Please design the pivot pin between a crank and a push link, two per machine, 80 a year.

Datum: the face of the link's ball bearing that is away from the crank, z = 0, with z running toward the crank. The bearing has an 8 mm bore, is 7 mm wide, and its inner ring is 12.5 mm across. At z = 7 the crank's boss meets that ring. The crank has an 8.02 mm socket from there to z = 12.3, and a countersunk M4 screw enters through the socket's floor from the far side, reaching down to z = 1.8.

The pin must hold the inner ring tight against the crank without rocking. The bearing loads it with 1.04 kN, reversing. A fixed wall stands at z = -3.7 and must not be touched.

The load reverses, so any looseness would be felt as a knock. A headed pin alone prevents that only up to about 0.6 kN: the screw pulls its head against the inner ring and the ring against the crank.

The head is 11.5 mm across, inside the ring's 12.5 mm, and 1.7 mm thick, which leaves 2 mm to the wall. The shank is 8.005 mm, a light grip in the bearing, and slides into the crank's socket. It ends at z = 12.0, 0.3 mm short of the floor, so the clamping force goes through the ring and never bottoms out.

The clamp alone does not hold the full load. An M4 countersunk screw gives about 4 kN, and at a friction of 0.15 that resists 4 x 0.15 = 0.6 kN sideways, of the 1.04 kN. Above that a dry shank shifts through its 8.02 - 8.005 = 0.015 mm of play in the socket, and knocks. So the shank is bonded into the socket with medium-strength retaining compound when the crank goes on. It is put on the socket's wall only, so that the pin pushes it away from the bearing, and the screw is tightened before it cures. The compound fills the play and takes the other 1.04 - 0.6 = 0.44 kN. The shank bears on 4.7 mm of the socket, its end chamfer left out, so the film is pressed with 440 / (8 x 4.7) = 12 MPa, which so thin a layer bears easily. For a change of bearing, the screw comes out and the crank is drawn off the pin.

An M4 thread runs right through, of which the screw uses about 10 mm. The load acts 3.5 mm outside the socket: 1,040 x 3.5 = 3.6 N m. On the 8 mm shank with its 4 mm hole that is about 77 MPa, low for quenched and tempered 42CrMo4. The pin is turned from bar and parted off.

The part in FreeCAD (millimetres):

```python
"""Crank pin."""

import FreeCAD as App
import Part
from FreeCAD import Vector

JOURNAL = 0.005
CRANK_PIN = 8
STUD_HEAD, STUD_Z = 11.5, (3, 4.7, 11.7, 17)  # the crank pin: its head, the bearing's two faces, the floor of its socket


def profile(*corners):
    """The half section of a turned piece, from corners (diameter, z) or (diameter, z, chamfer)."""
    points = [Vector(c[0] / 2, 0, c[1]) for c in corners]
    outline = []
    for i, (d, z, *edge) in enumerate(corners):
        corner = points[i]
        if edge:
            before = (points[i - 1] - corner).normalize()
            after = (points[(i + 1) % len(points)] - corner).normalize()
            outline += [corner + before * edge[0], corner + after * edge[0]]
        else:
            outline.append(corner)
    return Part.Face(Part.makePolygon(outline + outline[:1]))


def make_crank_pin():
    """A screw through the crank draws its head against the link's bearing, and medium-strength retaining compound holds its shank in the crank's socket. The bearing's face away from the crank, z = 0 in the brief, lies at z = 4.7 here."""
    head, under, _, floor = STUD_Z
    half = profile((4, head), (STUD_HEAD, head, 0.3), (STUD_HEAD, under), (CRANK_PIN + JOURNAL, under), (CRANK_PIN + JOURNAL, floor - 0.3, 0.3), (4, floor - 0.3))
    return half.revolve(Vector(0, 0, 0), Vector(0, 0, 1), 360)


result = make_crank_pin()
Part.show(result)
```
